- Lifts a quarter of a 67 g toy: 0.164 N in hover at about 17,700 rpm. Full throttle is 24,000 rpm.
- Turns clockwise, seen from above, with air driven downward.
- Motor: 1 mN m rated, 3 mN m peak. Its shaft is 0.8 mm across and stands 5 mm above the can's front face, which is the datum. A boss on that face is 0.5 mm high, and a catch beside the shaft reaches 2 mm.
- Runs at the mouth of a round duct of 68 mm, whose soft wall can shift by a few millimetres in a knock.
- Strikes furniture and now and then a finger. Owners replace it by hand, without tools.
- Two per craft: 200,000 a year, spares not counted.

The duct and the motor's 1 mN m set the size. A large disc needs less power, so I take 58 mm and leave 5 mm to the wall. Hover then needs air at 5.1 m/s through the disc. A pitch of 28 mm advances 0.028 x 295 = 8.3 m/s at 17,700 rpm, which leaves the blades a working angle.

The two blades are cambered sheets, widest at 12 mm chord and thinning from 1.3 mm at the root to 0.72 mm. Edges and tip are rounded to 0.32 mm: square ones add drag, which this motor can't spare, and cut fingers.

PP bends on a strike instead of breaking. The hub is a plain press fit: a 0.75 mm bore, 4 mm deep, held to ±0.03 mm, on the 0.8 mm shaft. The shaft stops on the bore's floor, which sets the hub 1 mm above the can and the blades' plane at 6 mm, over the catch.

The craft's other two motors have the same shaft but take the mirror image, and an owner who mixes them up gets a rotor that blows upward and flips the craft at take-off. So this propeller bears a raised letter A, 2.5 mm tall and 0.15 mm high, on top of both blades at 11 mm from the axis, so that it stays in balance. I ask the mirror image's designer for a B of the same size in the same place. The owner must also see which motor takes which, so I ask the airframe's designer for the same letters beside the ducts, 6 mm tall and 0.7 mm deep: A at the front and the rear, B at the right and the left.

The part in CadQuery (millimetres):

```python
"""Propeller CW. z = 0 is the plane of the blades, 6 mm above the can's front face."""

import math
import cadquery as cq

DRAFT = 1  # degrees, on moulded walls
PROP_R = 29
PROP_PITCH = 28
HUB_D, HUB_TOP, HUB_BOTTOM = 4.4, 3.5, -5
HUB_STUB_D, HUB_STUB_L = 3.4, 1.2
HUB_BORE_D, HUB_BORE_L = 0.75, 4  # press fit on the 0.8 motor shaft, which stops on the bore's floor
ROOT_D, ROOT_L = 4, 6.2
BLADE_PLAN = [(2.8, 1.5), (6, 2.8), (11, 5), (17, 6), (23, 5.1), (27, 3.1)]  # radius, half chord
BLADE_ROWS = [(2.6, 0, 1.3), (3.6, 0.11, 1.26), (4.6, 0.3, 1.2), (5.8, 0.56, 1.1), (7, 0.78, 1), (8.4, 0.93, 0.95), (10, 1, 0.9), (14, 1, 0.8), (18, 1, 0.75), (23, 1, 0.72), (28, 1, 0.72), (33, 1, 0.72), (40, 1, 0.72)]  # radius, share of the pitch, thickness
BLADE_CAMBER = 0.012  # drop over the square of the distance from mid chord
BLADE_EDGE_R = 0.32  # rounds the leading edge, the tip and the trailing edge
MARK = [(1.15, -1.25), (0.25, 1.25), (-0.25, 1.25), (-1.15, -1.25), (-0.65, -1.25), (-0.42, -0.6), (0.42, -0.6), (0.65, -1.25)]  # the letter A; the mirror image is to have a B
MARK_EYE = [(0.27, -0.2), (0, 0.55), (-0.27, -0.2)]
MARK_R, MARK_TOP = 11, 0.67  # distance from the axis, and share of the blade's thickness: 0.15 mm above its top


def lean(height, angle=DRAFT):
    """How far a wall with that draft moves over its height."""
    return height * math.tan(math.radians(angle))


def blade_sheet(hand, lower=-0.5, upper=0.5, half_width=8):
    """The twisted, cambered sheet that the blade along +x is cut from, between two shares of its thickness; hand 1 turns anticlockwise."""
    sections = []
    for r, share, thick in BLADE_ROWS:
        slope = hand * share * PROP_PITCH / (2 * math.pi * r)
        ys = (-half_width, 0, half_width)
        under, over = ([cq.Vector(r, y, slope * y - share * BLADE_CAMBER * y * y + level * thick * math.hypot(1, slope)) for y in ys] for level in (lower, upper))
        skins = [cq.Edge.makeSpline(line, parameters=list(ys)) for line in (under, over)]
        sections.append(cq.Wire.assembleEdges([*skins, *(cq.Edge.makeLine(under[k], over[k]) for k in (0, -1))]))
    return cq.Solid.makeLoft(sections)


hand = -1

blade = (
    cq.Workplane("XY")
    .spline([*BLADE_PLAN, (PROP_R, 0), *[(r, -y) for r, y in reversed(BLADE_PLAN)]])
    .close()
    .extrude(10)
    .mirror("XY", union=True)
    .intersect(blade_sheet(hand), clean=True)
)
blade = (
    blade.faces()
    .sort(lambda f: f.Area())[-2:]
    .edges()
    .filter(lambda e: e.Center().x > ROOT_L / 2)
    .fillet(BLADE_EDGE_R)
)

# the raised letter follows the blade's top
letter = (
    cq.Workplane("XY", origin=(MARK_R, 0, -10))
    .polyline(MARK)
    .close()
    .polyline(MARK_EYE)
    .close()
    .extrude(20)
    .intersect(blade_sheet(hand, 0, MARK_TOP), clean=True)
)
blade = blade.union(letter)

r, step = HUB_D / 2, HUB_BOTTOM + HUB_STUB_L
profile = (
    cq.Sketch()
    .polygon([(0, HUB_BOTTOM), (HUB_STUB_D / 2, HUB_BOTTOM), (r - lean(-step), step), (r, 0), (r - lean(HUB_TOP), HUB_TOP), (0, HUB_TOP), (0, HUB_BOTTOM)])
    .vertices(">(1,1,0)")
    .fillet(1.4)
)
hub = cq.Workplane("XZ").placeSketch(profile).revolve(360, (0, 0, 0), (0, 1, 0))

root = (
    cq.Workplane("YZ", origin=(-ROOT_L / 2, 0, 0))
    .circle(ROOT_D / 2)
    .extrude(ROOT_L)
    .edges("%CIRCLE")
    .fillet(0.6)
)

bore = cq.Workplane("XY", origin=(0, 0, HUB_BOTTOM)).circle(HUB_BORE_D / 2).extrude(HUB_BORE_L)
bore_mouth = cq.Solid.makeCone(HUB_BORE_D / 2 + 0.3, HUB_BORE_D / 2, 0.3, pnt=cq.Vector(0, 0, HUB_BOTTOM))

prop = (
    hub.union(root)
    .union(blade)
    .union(blade.rotate((0, 0, 0), (0, 0, 1), 180))
    .cut(bore)
    .cut(bore_mouth)
)

result = prop
```
